This block joins a pair of frame legs to a wheel axle on a sewer crawler. Each axle runs straight through two blocks, 120 mm apart between centres, and must neither turn nor slide in use. It has to pull out sideways for service.

Take the axle's centreline at the block's middle as datum.
- Axle: 25 mm across, fixed, stainless.
- Legs: two flats, 40 wide along the axle and 6 thick, land on the block's top 13 mm before and behind the axle. They lean outward by 19 degrees and are welded on.
- Room: turning screw heads start 29 mm outboard.

With half the crawler's load on one wheel, a block takes 860 N vertically. It is often under water. Make 12 a year.

Two welded legs above and a long plain bore below suit a piece of solid bar. I saw 44 mm from 40 × 40 mm S235, the same weldable steel as a plain frame.

The legs' feet reach 16.2 mm from the axle, which leaves 3.8 mm of top face for the weld at each edge. The 44 mm length leaves a 2 mm ledge beside the 40 mm legs, and 7 mm to the screw heads.

The bore is 25.25 mm and is drilled in line through both blocks after welding, because weld distortion would otherwise stop the axle. Its wall is 7.4 mm at the thinnest. The pressure is only 860 / (44 × 25) = 0.8 MPa.

An M8 set screw from below locks the axle and backs out for service. The 7.4 mm wall gives it nearly six threads.

Bare S235 rusts under water, so the welded frame is painted after drilling, with the bores and M8 threads plugged: the axle has only 0.25 mm of play, which a coat of paint on the bore's wall could use up. The axle goes in with waterproof grease, or rust in the bore could seize it before its next service.

The part in FreeCAD (millimetres):

```python
"""Axle block."""

import FreeCAD as App
import Part
from FreeCAD import Vector

AXLE_SCREW_D = 8
BLOCK_L, BLOCK_W, BLOCK_H, BLOCK_BORE = 44, 40, 40, 25.25
X = Vector(1, 0, 0)
Z = Vector(0, 0, 1)

block = Part.makeBox(BLOCK_L, BLOCK_W, BLOCK_H, Vector(-BLOCK_L / 2, -BLOCK_W / 2, -BLOCK_H / 2))
bore = Part.makeCylinder(BLOCK_BORE / 2, BLOCK_L, Vector(-BLOCK_L / 2, 0, 0), X)
screw_hole = Part.makeCylinder(AXLE_SCREW_D / 2, BLOCK_H / 2, Vector(0, 0, -BLOCK_H / 2), Z)
block = block.cut(bore).cut(screw_hole)

result = block
Part.show(result)
```
